An angle sensor sits at the far end of a hollow joint drive. This part carries the output's angle to it through the spinning rotor shaft. Heights are from the step on which it stands.
- It stands in a reamed seat, 4.03 mm in diameter and 7 mm deep, in the output disc, and is bonded there.
- The rotor shaft turns round it at up to 1,950 rpm. Its bore is 4.6 mm.
- A plastic bush in that shaft, with a 4.05 mm bore, lies from 97.5 to 101.5 mm.
- It carries a ring magnet of 6 mm outside, 2 mm bore and 3 mm length, whose top must lie at 107.5 mm. The magnet must be centred, and its field left undisturbed.
- No load but the bush's friction.
- 480 a year.

Steel next to the magnet would draw off part of its field, so the rod is brass. C360 also turns cleanly at this slenderness, 107 mm long and 4 mm thick, and runs well in a plastic bush.

The 4 mm diameter fits the seat with 0.03 mm of play and the bush with 0.05 mm. Between them it clears the rotor's bore by 0.3 mm all round. The bush is needed because the seat holds only the last 7 mm, and the magnet would otherwise wander off centre.

At 104.5 mm a shoulder carries the magnet, which puts its top at 107.5 mm. Above the shoulder a pilot 1.9 mm thick centres the ring. It is 2.5 mm long, so it ends 0.5 mm below the magnet's top and can't touch the sensor first.

Small chamfers at shoulder and pilot ease the rod into the bush and the magnet onto the rod.

CAD program (FreeCAD, mm):

```python
"""Encoder rod. Stands on the step of a reamed seat in the disc; its tip runs in a bush in the rotor shaft, and ends in a pilot that centres the magnet."""

import FreeCAD as App
import Part
from FreeCAD import Vector

GEAR_OUT_Z = 19
SHAFT_END = 79.5
ENCODER_ROD_D = 4
ENCODER_SEAT = 7
MAGNET = (6, 2, 3)
MAGNET_Z = SHAFT_END - MAGNET[2]
ENCODER_ROD_Z = -GEAR_OUT_Z - 2 - ENCODER_SEAT
ENCODER_ROD_L, PILOT_R = SHAFT_END - 0.5 - ENCODER_ROD_Z, MAGNET[1] / 2 - 0.05
ENCODER_ROD_TIP = [(PILOT_R - 0.2, ENCODER_ROD_L), (PILOT_R, ENCODER_ROD_L - 0.2), (PILOT_R, MAGNET_Z - ENCODER_ROD_Z),
                   (ENCODER_ROD_D / 2 - 0.3, MAGNET_Z - ENCODER_ROD_Z), (ENCODER_ROD_D / 2, MAGNET_Z - ENCODER_ROD_Z - 0.5)]
profile = [(0, ENCODER_ROD_L), *ENCODER_ROD_TIP, (ENCODER_ROD_D / 2, 0), (0, 0)]

points = [Vector(r, 0, z) for r, z in profile]
face = Part.Face(Part.makePolygon(points + points[:1]))

result = face.revolve(Vector(0, 0, 0), Vector(0, 0, 1), 360)
Part.show(result)
```
